Design the fan for a model jet's duct. Heights are forward from the rear face of its hub.

- Duct: bore 50.7 mm round the blades. Behind the hub, at −1 mm, a fixed seat 21.4 mm across; fixed vanes start at −3 mm.
- A fixed bearing tower, 8.8 mm across, reaches in to 2 mm.
- Drive adapter: body 8.5 mm across from 2.6 mm to a shoulder at 7.8 mm; pilot 5.99 mm, 3.5 mm long; then 5.5 mm with flats 4.2 mm apart, ending at 14.8 mm.
- Spinner: 21.4 mm across, rear edge at 9 mm. Its inner taper starts there at 18.4 mm and closes 1 mm in radius for every 3 mm forward. It clamps the fan with 125 N.
- Duty: turns counter-clockwise seen from the front; at least 7 N of thrust at 55,000 rpm, about 62 m/s of air; up to 0.2 N·m; 62,000 rpm unloaded.
- Provision for balancing.
- 30,000 a year.

Centrifugal load favours a light, strong material, so the fan is moulded in PA6-GF30. It has eleven blades, 49.7 mm over the tips for a 0.5 mm gap. They are 5 mm deep, with a pitch of 96 mm: 88 m/s of advance at 55,000 rpm, leaving slip over the 62 m/s of air.

At 62,000 rpm a 0.17 g blade pulls about 130 N, or 17 MPa over its root. Fillets of 0.5 mm ease the corner, where the peak is several times higher and needs a spin test.

The blades don't overlap in plan, so a two-plate mould suffices. Their tails are 0.5 to 0.6 mm thick so that they fill.

The hub is hollow, with a 1.2 mm wall, and clears the tower and adapter. Eleven ribs stiffen its web, and balancing putty goes between them. The 6 mm bore is reamed to centre the fan. Two flats, engaged over 3.2 mm, drive it and see about 30 MPa at 0.2 N·m. The front rim is tapered to centre the spinner.

The part in FreeCAD (millimetres):

```python
"""Fan rotor."""

import FreeCAD as App
import Part
from FreeCAD import Vector
from math import hypot, pi

PLAY = 0.2
ROTOR_D, BLADES, BLADE_H, BLADE_PITCH, BLADE_FOOT = 49.7, 11, 5, 96, 1.2
BLADE_ROOT_T, BLADE_TIP_T, CAMBER, BLADE_FILLET = 1.4, 1.2, 0.02, 0.5
AEROFOIL = ((0, 0.42), (0.2, 0.82), (0.6, 1), (0.85, 0.9), (1, 0.68))  # share of the chord from the tail, and of the thickness; a tail of 0.5 is the least that fills
BLADE_STATIONS = (9.7, 15, 20, 25.2)  # radii of the sections
HUB_D, HUB_H, HUB_WALL, WEB_T, RIB_T = 21.4, 9, 1.2, 1.5, 0.9
TAPER_D, TAPER_H, TAPER, SKIRT_GAP = 18.4, 1.2, 1 / 3, 0.3  # the spinner seats on this taper, with its skirt clear of the hub
BOSS_D, BOSS_FOOT, BOSS_L = 9, 7.8, 7
PILOT_D, PILOT_DEPTH = 6, 3.8  # reamed, to centre the rotor on the adapter
HUB_TOP, BOSS_TOP = HUB_H + TAPER_H, BOSS_FOOT + BOSS_L
DRIVE_D = 5.5
DRIVE_AF = 4.2
ORIGIN, AXIS = Vector(0, 0, 0), Vector(0, 0, 1)


def blade_row(r):
    """Trailing edge, middle and leading edge of a blade's camber line at radius r, and its thickness."""
    span = 2 * pi * r * BLADE_H / BLADE_PITCH
    trail, lead = Vector(r, -span / 2, BLADE_FOOT), Vector(r, span / 2, BLADE_FOOT + BLADE_H)
    out = (r - BLADE_STATIONS[0]) / (BLADE_STATIONS[-1] - BLADE_STATIONS[0])
    return trail, (trail + lead) * 0.5 + Vector(0, -BLADE_H, span) * CAMBER, lead, BLADE_ROOT_T + (BLADE_TIP_T - BLADE_ROOT_T) * out


def spline(points):
    """Edge of a smooth curve through the points."""
    curve = Part.BSplineCurve()
    curve.interpolate(points)
    return curve.toShape()


def tangent_arc(edge, end):
    """Arc that carries on from the end of an edge to a point."""
    start = edge.valueAt(edge.LastParameter)
    tangent = edge.tangentAt(edge.LastParameter)
    chord = end - start
    bisector = tangent + chord * (1 / chord.Length)
    return Part.Arc(start, start + bisector * (chord.Length / bisector.Length**2), end).toShape()


def polygon(points):
    """Flat face within the points."""
    return Part.Face(Part.makePolygon([*points, points[0]]))


pilot = PILOT_D

hub, inner, boss, ceiling, shoulder = HUB_D / 2, HUB_D / 2 - HUB_WALL, BOSS_D / 2, HUB_TOP - WEB_T, HUB_H - SKIRT_GAP
rim = TAPER_D / 2 - TAPER_H * TAPER

sections = []
for r in BLADE_STATIONS:
    *points, thickness = blade_row(r)
    camber = Part.Arc(*points).toShape()
    first, last = camber.ParameterRange
    back, face = [], []
    for at, share in AEROFOIL:
        u = first + (last - first) * at
        middle = camber.valueAt(u)
        offset = Vector(1, 0, 0).cross(camber.tangentAt(u)) * (share * thickness / 2)
        back.append(middle + offset)
        face.append(middle - offset)
    back_edge, face_edge = spline(back), spline(face[::-1])
    sections.append(Part.Wire([back_edge, tangent_arc(back_edge, face[-1]), face_edge, tangent_arc(face_edge, back[0])]))
# the cylinder is turned to keep its seam off the blade tip
blade = Part.makeLoft(sections, True, False, False, 8).common(
    Part.makeCylinder(ROTOR_D / 2, HUB_H).rotated(ORIGIN, AXIS, 180)
)

# a gusset on each side of the web
rib = polygon(
    [Vector(0, side * (RIB_T / 2 + swell), z) for side in (1, -1) for swell, z in ((0, 0), (0.1, ceiling + WEB_T / 2), (0, BOSS_TOP))[::side]]
).extrude(Vector(hub, 0, 0))
rib = rib.common(
    polygon([
        Vector(x, -RIB_T, z)
        for x, z in ((boss - 0.5, BOSS_FOOT + 0.9), (inner + 0.2, HUB_H / 3), (inner + 0.2, ceiling - 1), (rim - 0.3, HUB_TOP - 0.3), (boss - 0.5, BOSS_TOP - 0.3))
    ]).extrude(Vector(0, 2 * RIB_T, 0))
)

# revolved from -x, where a rib covers the seam; the cylinder trims the outside, with its seam between two blades
section = polygon([
    Vector(-x, 0, z)
    for x, z in ((0, BOSS_FOOT), (boss, BOSS_FOOT), (boss, ceiling), (inner - 2, ceiling), (inner - 0.1, ceiling - 1.9), (inner, 0), (hub + 1, 0), (hub + 1, shoulder),
                 (TAPER_D / 2 + SKIRT_GAP * TAPER, shoulder), (rim, HUB_TOP), (boss, HUB_TOP), (boss - 0.1, BOSS_TOP), (0, BOSS_TOP))
])
rotor = section.revolve(ORIGIN, AXIS, 360)
boss_roots = [
    edge for edge in rotor.Edges
    if isinstance(edge.Curve, Part.Circle)
    and abs(edge.Curve.Radius - boss) < 0.05
    and ceiling - 0.1 < edge.Curve.Center.z < HUB_TOP + 0.1
]
rotor = rotor.makeFillet(0.3, boss_roots).common(Part.makeCylinder(hub, BOSS_TOP))

turns = [(i + 0.5) * 360 / BLADES for i in range(BLADES)]
rotor = rotor.multiFuse([blade.rotated(ORIGIN, AXIS, turn) for turn in turns])


def at_blade_root(edge):
    """Whether an edge is where a blade meets the outside of the hub."""
    middle = edge.valueAt((edge.FirstParameter + edge.LastParameter) / 2)
    return not isinstance(edge.Curve, (Part.Line, Part.Circle)) and abs(hypot(middle.x, middle.y) - hub) < 0.01


drive_af = DRIVE_AF + PLAY / 2
drive = Part.makeCylinder((DRIVE_D + PLAY / 2) / 2, BOSS_TOP).common(
    Part.makeBox(drive_af, BOSS_D, BOSS_TOP, Vector(-drive_af / 2, -BOSS_D / 2, 0))
)
rotor = rotor.makeFillet(BLADE_FILLET, [edge for edge in rotor.Edges if at_blade_root(edge)])
rotor = rotor.multiFuse([rib.rotated(ORIGIN, AXIS, turn) for turn in turns])
rotor = rotor.cut(drive).cut(Part.makeCylinder(pilot / 2, PILOT_DEPTH, Vector(0, 0, BOSS_FOOT)))

result = rotor
Part.show(result)
```
